- Shuts over an optical fibre and presses it into a grooved base; worked by a fingertip, often gloved.
- Datum: fibre line, level with the base's top face; x along the fibre, y towards the hinge, z up. The base is 20 mm long in x.
- Hinge: 2 mm pin, 20 mm long, at y 10, z 3, through a base lug 9 mm wide and 5.8 mm high. Opens 97 degrees.
- Base magnets: 4 mm diameter, flush with the top, at x ±6.9, y -7.2. Their partners in the lid, 4 x 3 mm, must stay 0.2 mm away.
- A rubber pad on foam, 10 x 4 mm and 6 mm tall when free, stands on a floor at z -0.46 and is to be squeezed by 1 mm. It pushes back with up to 7 N.
- A 3 mm cord may lie along the line at one end, its top at z 1.8. It stops at x 6 or -6, short of the pad.
- Side plates are screwed to both ends at y ±5.5, z 5.7, with M2. They also keep the hinge pin in.
- Outdoor use. 6,000 a year.

The lid needs firm threads, a true hinge bore and some weight to stay open, so it is die-cast aluminium A380, milled at the ends, jig-drilled and painted.

A lid resting on its magnets would shut differently each time. I let it land on one rib near the front edge and keep the rest 0.3 mm off the base; the magnet pockets are deep enough to leave the 0.2 mm gap. The foam's pocket has its roof at z 4.5, which gives the 1 mm squeeze. A channel 2.5 mm high, 3.5 mm wide at the mouth and 3.4 mm at the roof, clears the cord.

The hinge bore is 2.1 mm for a free pin, and a slot 9.7 mm wide straddles the lug. In front a tab 2.5 mm thick, with a slot through it, reaches to y -18.5 for the fingertip. A shallow scoop lies in the top over the hinge. The underside is cored out between the magnets, which thins the metal there to 2.5 mm. The walls are still uneven, from 1 mm beside the magnets to 6.8 mm over them, so the thick parts may hold pores; the first castings should be cut through the M2 holes to look.

Without draft, the ends, the magnet pockets and the channel would drag in the die. The pockets and the channel therefore have 1 degree, which widens them by 0.1 mm at the mouth and still leaves 1 mm of metal beside the magnets. The ends are cast with 1 degree too and at least 0.3 mm to spare, which is milled off flat at x ±10 for the side plates.

CAD program (CadQuery, mm):

```python
"""Clamp lid."""

import cadquery as cq

SIDES = (1, -1)
CLAMP_HALF = 10
CLAMP_TOP = 10
CLAMP_PIN = (10, 3)
CLAMP_LUG = 4.5
CHEEK_SCREW = (5.5, 5.7)
CLAMP_MAGNET = (6.9, -7.2)
MAGNET_GAP = 0.2
CLAMP_GAP = 0.3
CLAMP_PAD = (10, 4, 2)
CUSHION_ROOF = 4.5
CLAMP_SIDE = [(-10.3, CLAMP_GAP), (13, CLAMP_GAP), (12.9, 7.4), (6, CLAMP_TOP), (-10.45, CLAMP_TOP), (-10.5, 7.5)]
CLAMP_TAB = [(5.5, -18.5), (5.5, -12.3), (8, -10.4), (8, -9)]
TAP_DRILL = {2: 1.6, 2.5: 2.05, 3: 2.5}


def both(half):
    return half + [(-x, y) for x, y in reversed(half)]


def pad(x0, x1, y0, y1, start, end, r=0, draft=0):
    """A block from one level to another, its corners rounded by r; with draft it narrows on the way."""
    sketch = cq.Sketch().rect(x1 - x0, y1 - y0)
    if r:
        sketch = sketch.vertices().fillet(r).reset()
    return (
        cq.Workplane("XY", origin=((x0 + x1) / 2, (y0 + y1) / 2, start))
        .placeSketch(sketch)
        .extrude(end - start, taper=draft)
    )


def tapped(y, z, d, depth, tap):
    """A tapped bore into the lid's +x end, with its drill point."""
    r = TAP_DRILL[d] / 2
    return (
        cq.Workplane("XY", origin=(CLAMP_HALF, y, z))
        .polyline([(0.5, 0), (0.5, d / 2), (-tap, d / 2), (-tap, r), (-depth + 0.6 * r, r), (-depth, 0)])
        .close()
        .revolve(360, (0, 0, 0), (1, 0, 0))
    )


# The ends are cast with 1 degree of draft and at least 0.3 mm to spare, and milled flat to this length
part = cq.Workplane("YZ").polyline(CLAMP_SIDE).close().extrude(CLAMP_HALF, both=True)
part = part.edges("|X").edges(">Y").fillet(3)
part = part.edges("|X").edges(">Z").edges(">Y").fillet(4)

tab = (
    cq.Sketch()
    .polygon(both(CLAMP_TAB) + CLAMP_TAB[:1])
    .vertices(">>Y[1]")
    .fillet(1.5)
    .reset()
    .vertices("<Y")
    .fillet(3)
    .reset()
)
part = part.union(cq.Workplane("XY", origin=(0, 0, 7.5)).placeSketch(tab).extrude(CLAMP_TOP - 7.5, taper=1))

part = part.cut(pad(-3.6, 3.6, -15.3, -12, CLAMP_TOP, 7.5, 0.8, 2))
part = part.cut(pad(-5.7, 5.7, 5, 18, CLAMP_TOP, 7.5, 1.5, 12))  # finger scoop
part = part.cut(pad(-CLAMP_LUG - 0.35, CLAMP_LUG + 0.35, 6.8, 18, 0, 6.2, draft=1))
part = part.cut(pad(-3.8, 3.8, -8.3, -3.6, 0, 7.5, 0.8, 2))  # cored out
part = part.union(pad(-3.8, 3.8, -10.1, -8.7, 0, CLAMP_GAP, 0.5))  # rests on the base
part = part.cut(pad(-CLAMP_HALF - 1, CLAMP_HALF + 1, -1.75, 1.75, 0, 2.5, draft=1))  # clears a 3 mm jacket

wide, high = CLAMP_PAD[0] + 0.4, CLAMP_PAD[1] + 0.4
part = part.cut(pad(-wide / 2, wide / 2, -high / 2, high / 2, 0, CUSHION_ROOF, 0.6, 2))

part = part.cut(
    cq.Workplane("XY")
    .pushPoints([(s * CLAMP_MAGNET[0], CLAMP_MAGNET[1]) for s in SIDES])
    .circle(4.2 / 2)  # 4.1 at the roof
    .extrude(MAGNET_GAP + 3, taper=1)
)

part = part.cut(cq.Workplane("YZ").moveTo(*CLAMP_PIN).circle(2.1 / 2).extrude(CLAMP_HALF + 1, both=True))
for t in SIDES:
    bore = tapped(t * CHEEK_SCREW[0], CHEEK_SCREW[1], 2, 7.5 if t < 0 else 5.3, 4.2)
    part = part.cut(bore).cut(bore.mirror("YZ"))

result = part
```
